- Where a guard rail rests on its swing arm, a pin fixed to the rail turns in a lug on the arm. This bush goes between them.
- The lug is 50 mm thick, with an upright 36 mm bore.
- The pin is 29.94 mm in diameter. A 50 mm collar on it rests on the bush from above.
- The arm sags under the rail, so pin and bore may be 0.4° out of line. This must not pry on the pin.
- Weight on the collar is 0.5 kN at rest, and 5.6 kN for a moment if the guard catches a falling panel.
- It makes a quarter turn, slowly, many times a day. Nobody will grease it, and the hall is dusty.
- 72 a year.

No grease and slow quarter turns point to oil-filled sintered bronze. I turn it from cored bar.

The unusual figure is the bore, 30.6 mm on a 29.94 mm pin. A close fit would bind as soon as the arm sags. Pressing the bush in closes the bore by about 0.08 mm. The remaining play, nearly 0.6 mm over 53 mm of length, lets the pin lean about 0.6°, more than the 0.4° asked for.

The body is 36.08 mm across, a press fit in the lug, and 50 mm long to fill it. A flange on top, 48 mm across and 3 mm thick, carries the rail's collar. Its face has about 1,025 mm², so the catching load would press with 5,600 / 1,025 = 5.5 MPa if the collar lay flat. On a sagging arm it doesn't: at 0.4° it bears on one edge of the flange. If the bronze there gives way at 50 MPa, 5,600 / 50 = 112 mm² must carry the load. That is a segment 5.4 mm deep, so the edge beds down by 5.4 × tan 0.4° = 0.04 mm, which a 3 mm flange can spare. Half-millimetre chamfers lead the bush into the lug and the pin into the bush.

The model, in build123d:

```python
"""Rail bush."""

from build123d import *

LEAD_IN = 1
BUSH_PRESS = 0.08
PIN_D = 30
BUSH_OD, BUSH_FLANGE_D, BUSH_FLANGE_T = 36, 48, 3
RAIL_LUG_T = 50
RAIL_PLAY = 0.6  # it lets a swing arm sag without prying the rail's pin


def half_section(*corners):
    """Half the section of a round piece about Z, from (diameter, z) corners."""
    with BuildSketch(Plane.XZ) as section:
        Polygon(*[(d / 2, z) for d, z in corners], align=None)
    return section.sketch


def flanged_bush_section(bore, outside, length, flange_d, flange_t):
    """The flange stands on z = 0 and the body goes down into its seat."""
    body, edge = outside + BUSH_PRESS, LEAD_IN / 2
    return half_section((bore + 2 * edge, -length), (body - 2 * edge, -length), (body, edge - length), (body, 0), (flange_d, 0), (flange_d, flange_t),
                        (bore + 2 * edge, flange_t), (bore, flange_t - edge), (bore, edge - length))


with BuildPart() as bush:
    revolve(flanged_bush_section(PIN_D + RAIL_PLAY, BUSH_OD, RAIL_LUG_T, BUSH_FLANGE_D, BUSH_FLANGE_T), Axis.Z)

result = bush.part
```
